We need the shaft of a propeller motor, 4,000 a year. Heights start at the lower face of the lower bearing.

Two bearings with 10 mm bores stand at 0 to 6 and 14 to 20 mm, with a spacer between their inner rings. The bell cap rests on the upper inner ring. It has a 10.5 mm bore from 20 to 29.5 mm, with a 0.2 mm chamfer at its top, and must be fixed to the shaft. On the cap stands the propeller's hub, which is centred by its 12 mm bore, from 29.5 mm upward.

The propeller pulls the cap up with as much as 80 N. Its torque goes from cap to hub directly. From below, an M4 screw with a retaining disc has to clamp both inner rings against the cap with about 1 kN. With that screw out, the rotor must lift off its bearings by hand. The motor works in rain.

The shaft is assembled through the cap from above, so its diameters step down toward the foot. It is turned in stainless 303, which resists rain and cuts well, and ground where fits matter.

A head 11.94 mm across and 3 mm high sits on the cap. It stops the cap from being pulled up, and centres the hub with 0.06 mm of play. Its ring of contact is about 19 mm², so the screw's 1 kN and the propeller's 80 N press with at most 58 MPa.

Below it, a seat of 10.53 mm is pressed into the cap's 10.5 mm bore. The journal is 9.994 mm: it passes the cap without touching and slips through the bearings, so the rotor lifts off by hand.

The foot ends 0.5 mm above the lower bearing's face. The retaining disc therefore meets the inner ring before the shaft, and the screw really clamps the stack. The M4 thread is 8.5 mm deep.

The part in build123d (millimetres):

```python
"""Shaft. Its head holds the bell against thrust and centres the hub. The lower face of the lower bearing, where the brief's heights start, lies at z = 18."""

from build123d import *

CAP_TOP = 47.5
BEARING_BORE = 10
BEARING_W = 6
BEARING_ZS = (18, 32)
PILOT_D = 12
PILOT_H = 3


def turned(*outline, axis=Axis.Z):
    """A solid of revolution from points (radius, place along the axis)."""
    with BuildPart() as part:
        with BuildSketch(Plane.XZ):
            Polygon(*(outline if axis == Axis.Z else [(s, r) for r, s in outline]), align=None)
        revolve(axis=axis)
    return part.part


BEARING_TOP = BEARING_ZS[1] + BEARING_W
SHAFT_THREAD = 8.5
CAP_SEAT_D = 10.53
SHAFT_D = BEARING_BORE - 0.006
SHAFT_FOOT = BEARING_ZS[0] + 0.5  # short of the retainer, which so clamps the inner rings and their spacer against the cap

r, seat, head, top = SHAFT_D / 2, CAP_SEAT_D / 2, PILOT_D / 2 - 0.03, CAP_TOP + PILOT_H
with BuildPart() as part:
    add(turned((0, top), (head - 0.4, top), (head, top - 0.4), (head, CAP_TOP), (seat, CAP_TOP), (seat, BEARING_TOP + 1), (r, BEARING_TOP + 0.5), (r, SHAFT_FOOT + 0.8), (r - 0.7, SHAFT_FOOT), (2, SHAFT_FOOT),
               (2, SHAFT_FOOT + SHAFT_THREAD), (1.65, SHAFT_FOOT + SHAFT_THREAD), (1.65, SHAFT_FOOT + SHAFT_THREAD + 2), (0, SHAFT_FOOT + SHAFT_THREAD + 3)))

result = part.part
```
